Job: a chain wheel that sits inside a friction torque limiter on a robot's flipper shaft. A 12-tooth pinion drives it through 08B-1 chain (12.7 pitch, 8.5 rollers, 7.75 between inner plates), and it must turn 2.5 times slower than the pinion.

From the shaft's axis: the limiter's hub is 43.94 in diameter, and this wheel turns on it when the limiter slips. Friction linings, 44.2 inside and 68 outside, squeeze it from both sides. Slip is set at 175 N m and happens on hard landings, so the faces must stand rubbing without scoring. The limiter accepts a wheel 7.2 mm thick. It lives inside a dusty hull, and we need two a year.

The ratio fixes 30 teeth on a pitch radius of 60.7 mm. At the slip torque the chain then pulls 175/0.0607 = 2.9 kN.

No boss or key is wanted, as the linings carry all the torque. So it is a plain plate, 127 across and 7.2 thick, which runs between the chain's inner plates with 0.55 to spare. I turn the blank and the 44 H8 bore, then mill the tooth gaps.

The material is 7075, hard-anodised: a light wheel whose faces are hard enough for the linings to slide on.

Eighteen holes of 8.5 on a 90 circle take out some weight. They start at a radius of 40.7, so the linings, which end at 34, keep their full face. The webs between the holes are 7.1 wide. At slip they carry 3.9 kN over 920 mm², about 4 MPa.

CAD program (CadQuery, mm):

```python
"""Flipper sprocket."""

import math
import cadquery as cq

CHAIN_PITCH = 12.7
CHAIN_ROLLER = 8.5
BIG_TEETH = 30
SPROCKET_T = 7.2
FLIPPER_SPROCKET_WINDOWS = (90, 18, 8.5)
LIMITER_SEAT = 44


def polar(r, angle):
    return cq.Vector(r * math.cos(math.radians(angle)), r * math.sin(math.radians(angle)))


def roller_gap():
    """Between two teeth of a sprocket; x points outward from the pitch circle."""
    seat = CHAIN_ROLLER / 2 + 0.1
    a, b = polar(seat, 110), polar(seat, -110)
    c, d = b + polar(6, -20), a + polar(6, 20)
    return (
        cq.Workplane("XY")
        .moveTo(a.x, a.y)
        .threePointArc((-seat, 0), (b.x, b.y))
        .lineTo(c.x, c.y)
        .lineTo(d.x, d.y)
        .close()
        .extrude(SPROCKET_T)
    )


def pitch_radius(teeth):
    return CHAIN_PITCH / 2 / math.sin(math.pi / teeth)


def sprocket_outside(teeth):
    return round(2 * pitch_radius(teeth) + 6)


def roller_gaps(teeth):
    gap = roller_gap().val()
    return (
        cq.Workplane("XY")
        .polarArray(pitch_radius(teeth), 0, 360, teeth)
        .eachpoint(lambda loc: gap.moved(loc))
    )


def make_flipper_sprocket():
    """A plate for chain ISO 606 08B-1; the limiter's linings squeeze its hard anodised faces."""
    circle, count, d = FLIPPER_SPROCKET_WINDOWS
    return (
        cq.Workplane("XY")
        .circle(sprocket_outside(BIG_TEETH) / 2)
        .circle(LIMITER_SEAT / 2)
        .extrude(SPROCKET_T)
        .edges("%CIRCLE")
        .chamfer(0.5)
        .cut(roller_gaps(BIG_TEETH))
        .faces(">Z")
        .workplane(origin=(0, 0, SPROCKET_T))
        .polarArray(circle / 2, 0, 360, count)
        .hole(d)
    )


result = make_flipper_sprocket()
```
